Water has to carry about 300 W out of an aluminium plate under an induction heater's power modules without touching the aluminium, as the rest of the circuit is copper and brass. The plate's underside has a round-bottomed groove, 10 mm wide and 10.8 deep: a U whose two legs, 80 mm apart, run out at the rear edge, with its cross run 140 mm ahead of that edge and bends of 25 mm on the centreline. Two brass hose tails, each with a stem 8 mm across and 3 long and a collar of 11 mm, start 10 mm behind the edge and 6 mm above the underside; the water comes at up to 5 bar and 8 litres a minute, and the yearly need is 1,000.

Copper suits the copper and brass of the circuit and conducts heat well. One length of soft tube, bent twice, follows the groove, so no joint lies inside the plate.

The tube is the common 3/8 inch size, 9.52 mm. It leaves 0.24 mm on each side of the groove for a heat-conducting resin, and lies 1.2 mm inside the underside, where nothing can press on it.

The wall of 0.7 mm gives a bore of 8.12 mm. The hose tails' 8 mm stems enter it with 0.06 mm all round, a good gap for brazing. At 5 bar the wall carries 0.5 x 8.12 / (2 x 0.7) = 2.9 MPa, which even soft copper takes easily.

The bends' radius is 2.6 times the tube's diameter, so soft copper keeps its bore open. Both ends stand 10 mm out of the plate, because the 11 mm collars would not fit the groove.

The model, in OpenSCAD:

```openscad
// Cooling tube. The plate's underside lies at z = 0 and its rear edge at y = 230; y runs to the rear.

$fn = 96;

PLATE_Y = [80, 230];
PASSAGE_X = 40;
PASSAGE_Y = 90;
PASSAGE_Z = 6;
PASSAGE_BEND = 25;
COOLING_TUBE = 9.52;
COOLING_WALL = 0.7;
COOLING_END = PLATE_Y[1] + 10;

// A quarter bend round a centre, as stations [x, y, angle of the outward side].
function bend(centre, r, start) = [
    for (k = [0 : $fn / 4])
        let (a = start - k * 360 / $fn)
        [centre[0] + r * cos(a), centre[1] + r * sin(a), a]
];

// A round section at a station of the path.
function ring(station, d) = [
    for (k = [0 : $fn - 1])
        let (t = k * 360 / $fn, out = d / 2 * cos(t))
        [station[0] + out * cos(station[2]),
         station[1] + out * sin(station[2]),
         PASSAGE_Z + d / 2 * sin(t)]
];

// A hollow round section swept along the path: out along the skin, back along the bore.
module tube(path, d, bore) {
    rings = concat(
        [for (s = path) ring(s, d)],
        [for (i = [len(path) - 1 : -1 : 0]) ring(path[i], bore)]
    );
    n = len(rings);
    polyhedron(
        points = [for (r = rings) for (p = r) p],
        faces = [
            for (i = [0 : n - 1]) for (j = [0 : $fn - 1])
                let (next = (i + 1) % n, k = (j + 1) % $fn)
                [i * $fn + j, next * $fn + j, next * $fn + k, i * $fn + k]
        ],
        convexity = 6
    );
}

BEND_X = PASSAGE_X - PASSAGE_BEND;
BEND_Y = PASSAGE_Y + PASSAGE_BEND;

COOLING_PATH = concat(
    [[PASSAGE_X, COOLING_END, 0]],
    bend([BEND_X, BEND_Y], PASSAGE_BEND, 0),
    bend([-BEND_X, BEND_Y], PASSAGE_BEND, -90),
    [[-PASSAGE_X, COOLING_END, -180]]
);

tube(COOLING_PATH, COOLING_TUBE, COOLING_TUBE - 2 * COOLING_WALL);
```
